- What it is: the face of a drone's tilting camera. It fills the housing's front opening, hides the inside and keeps stray light off the lens.
- Datum: the pane's back plane z = 0, with the opening's middle at x = y = 0.
- Housing: opening 15.6 x 10 mm. Its front wall begins at z 1.2 and ends at z 2.3, and nothing may stand beyond that. Ribs support the pane from behind. Inside, the housing is 17.8 x 12.2 mm.
- Lens: on the axis x 3.4, y 0. Barrel 5.6 mm across, ending at z −0.2; its 1.6 mm pupil lies at z −0.8.
- View: 70° wide must stay clear.
- It is trapped when the housing's two halves close round it.
- Needed: 100,000 a year.

A clear window would add reflections and need a scratch-resistant plastic, so the pane is opaque black ABS with a hole for the lens. It is moulded, 16.8 x 11.2 mm and 1.05 mm thick at its rim. That overlaps the opening by 0.6 mm on every side, so the housing holds it without glue, and the gate mark on its edge is hidden.

Round the lens stands a square hood, 8.4 mm wide and rising 1 mm above the rim. It ends 0.25 mm behind the housing's front, so it is sheltered when the camera bumps something.

The hole narrows inward in three steps, 6.8, 5.4 and 4.2 mm square. Steps throw glancing light back out, where a smooth funnel would guide it to the lens. The innermost step limits the view: seen from the pupil's edge it clears (2.1 − 0.8) / 1.48, or 41° to each side. That is 82°, against the 70° asked for, but only while the pane sits in the middle.

A raised panel round the hood keeps it there. To clear 35° on each side the pane may shift by 2.1 − 0.8 − 1.48 x tan 35°, or 0.26 mm. Without the panel it can slide 0.2 mm toward +x before the hood meets the opening's edge, and up to 0.5 mm toward −x, as the housing is 1 mm wider inside than the pane. At 0.5 mm one side clears only (2.1 − 0.5 − 0.8) / 1.48, or 28°. The panel is 15.4 x 9.8 mm and 0.6 mm high, with 2 mm corners like the opening's, and reaches 0.45 mm into the opening. It fits there with 0.1 mm to spare on every side, and the view then keeps (2.1 − 0.1 − 0.8) / 1.48, or 39°, to each side. That leaves 0.16 mm of shift for errors in the mouldings and in the lens's place. An innermost step of 4 mm would leave only 0.06 mm, which is too little for moulded parts.

CAD program (build123d, mm):

```python
"""Camera pane. The camera's face, with the hood round the lens."""

from build123d import *

CAMERA_X = 3.4
HOOD = (8.4, 1)
HOOD_STEPS = (6.8, 5.4, 4.2)
CAMERA_PANE = (16.8, 11.2, 1.05)
PANEL, PANEL_CORNER = (15.4, 9.8, 0.6), 2  # fits the housing's opening with 0.1 to spare on every side, and so centres the hole on the lens

t, (hood, high) = CAMERA_PANE[2], HOOD
with BuildPart() as pane:
    with BuildSketch():
        RectangleRounded(*CAMERA_PANE[:2], 1.6)
    extrude(amount=t)
    with BuildSketch(Plane.XY.offset(t)):
        RectangleRounded(*PANEL[:2], PANEL_CORNER)
    extrude(amount=PANEL[2])
    with BuildSketch(Plane.XY.offset(t)):
        with Locations((CAMERA_X, 0)):
            RectangleRounded(hood, hood, 1.8)
    extrude(amount=high)
    for k, side in enumerate(HOOD_STEPS, 1):
        with BuildSketch(Plane.XY.offset(t + high)):
            with Locations((CAMERA_X, 0)):
                RectangleRounded(side, side, side / 7)
        extrude(amount=-(t + high) * k / len(HOOD_STEPS), mode=Mode.SUBTRACT)

result = pane.part
```
